- Turns a small mirror in two ball bearings. All heights are from the lower bearing's lower face, upward.
- Rotor hub: bore 1.02 mm, from −2.2 mm to 0, bonded. A magnet lies directly below −2.2 mm.
- Bearings: bore 1 mm (0 to 5 µm under), at 0 to 1 mm and 5.95 to 6.95 mm. The shaft is pushed up through both by hand.
- Collar: bore 1.05 mm, at 6.95 to 7.95 mm, bonded.
- Mirror clamp: bore 1 mm, gripping from 8.2 mm upward. The glass starts at 10.3 mm.
- Loads: 1.5 N sideways at 12.6 mm in a shock; 0.14 N mm of torque.
- Clean, dry air, no lubrication of the outside. 2,000 a year.

Sliding by hand through both bearings without rattling asks for a very even diameter. Rod of stainless 420 is cut, faced, hardened and ground centreless to 0.994 mm h6, which leaves 1 to 12 µm in the bearings.

One diameter runs the whole length, since a step would weaken the shaft or stop it passing the bearings. The worst bending is at the upper bearing's middle: 1.5 N × 6.15 mm / 0.096 mm³ = 96 MPa, low for hardened steel.

The length is 12.2 mm, from −2.1 to 10.1 mm. That keeps 0.1 mm from the magnet and 0.2 mm from the glass.

At the lower end a flat, 1 mm long and 0.4 mm from the axis, keys the shaft in the hub's adhesive, so the steel cannot turn in it even where the bond lets go of the steel. The hub's bore is round, so on that side torque rests on the bond's shear alone: 0.14 N mm / 0.51 mm / 5.8 mm² = 0.05 MPa, where such adhesives hold several MPa. Chamfers of 0.2 mm lead both ends in.

CAD program (CadQuery, mm):

```python
"""Shaft, standing on its lower end: z = 0 here is -2.1 mm in the brief."""

import cadquery as cq

LEAD_IN = 0.2
BEARING_BORE = 1.0
SHAFT_PLAY = 0.006
SHAFT_D, SHAFT_L = BEARING_BORE - SHAFT_PLAY, 12.2
SHAFT_FLAT, SHAFT_FLAT_L = 0.4, 1.0  # keys the shaft in the hub's adhesive

shaft = (
    cq.Workplane("XY")
    .circle(SHAFT_D / 2)
    .extrude(SHAFT_L)
    .faces("<Z or >Z")
    .edges()
    .chamfer(LEAD_IN)
)
flat = (
    cq.Workplane("XY")
    .center(SHAFT_FLAT + SHAFT_D / 2, 0)
    .rect(SHAFT_D, SHAFT_D)
    .extrude(SHAFT_FLAT_L)
)

result = shaft.cut(flat)
```
